On each side of a wheeled robot, drive chains run in a lane between a steel rail and the steel hull wall. Two screws press a sliding shoe down on each chain. This part holds those screws.

Datum: the rail's face and its top edge.
- The wall stands 122 mm from the rail's face. The part also keeps the two from spreading.
- A chain runs either 70 or 98 mm from the rail's face. One part must serve both positions.
- The screws are M8, 26 mm apart along the chain. Their lock nuts seat level with the rail's top.
- With a fully worn chain that passes half of the side's peak torque, a pair of screws pushes up with 2.3 kN.
- The shoe rises to 11 mm below the rail's top. A cover leaves 48 mm free along the chain.
- The hull is closed but can be damp.
- 120 a year.

The part has to span 122 mm, take 2.3 kN upward and stay within 11 mm of height. A flat bar of S235, laser-cut from 8 mm plate, does that and leaves 3 mm above the shoe. It is 44 mm wide, which leaves 2 mm on each side in the cover's opening.

Its ends are welded to rail and wall, so it ties them together without screws of its own. The worst load is the pair at 70 mm. Two 8 mm holes leave 28 mm of width there. If the ends merely rested, the stress would be about 230 MPa, right at yield. The welded ends take off part of that; how much depends on how far rail and wall give, and has to be tested.

Four M8 threads go straight through the plate, two over each chain position, so all bridges are the same piece. Eight millimetres gives a full diameter of thread. The plate is drilled and tapped, then painted with the hull.

CAD program (build123d, mm):

```python
"""Tensioner bridge. Ties the rail to the wall, and has threads over both lanes of chain.

x is measured from the middle of the robot, so the rail's face is at x = 178; z = 0 is the rail's top edge.
"""

from build123d import *

TUB_HALF = 300
RAIL_X = 175
RAIL_T = 3
MID_CHAIN_X = 248
END_CHAIN_X = 276
BRIDGE_W = 44
BRIDGE_T = 8
SHOE_SCREW_PITCH = 26


def row_of(count, pitch):
    return [pitch * (k - (count - 1) / 2) for k in range(count)]


BRIDGE_THREAD_SPOTS = [Pos(x, y) for x in (MID_CHAIN_X, END_CHAIN_X) for y in row_of(2, SHOE_SCREW_PITCH)]


def block(xs, ys, zs, mode=Mode.ADD):
    with Locations((min(xs), min(ys), min(zs))):
        Box(*(max(span) - min(span) for span in (xs, ys, zs)), align=Align.MIN, mode=mode)


def holes(places, d, depth):
    with Locations(*places):
        Hole(d / 2, depth)


with BuildPart() as bridge:
    block((RAIL_X + RAIL_T, TUB_HALF), (-BRIDGE_W / 2, BRIDGE_W / 2), (-BRIDGE_T, 0))
    holes(BRIDGE_THREAD_SPOTS, 8, BRIDGE_T)

result = bridge.part
```
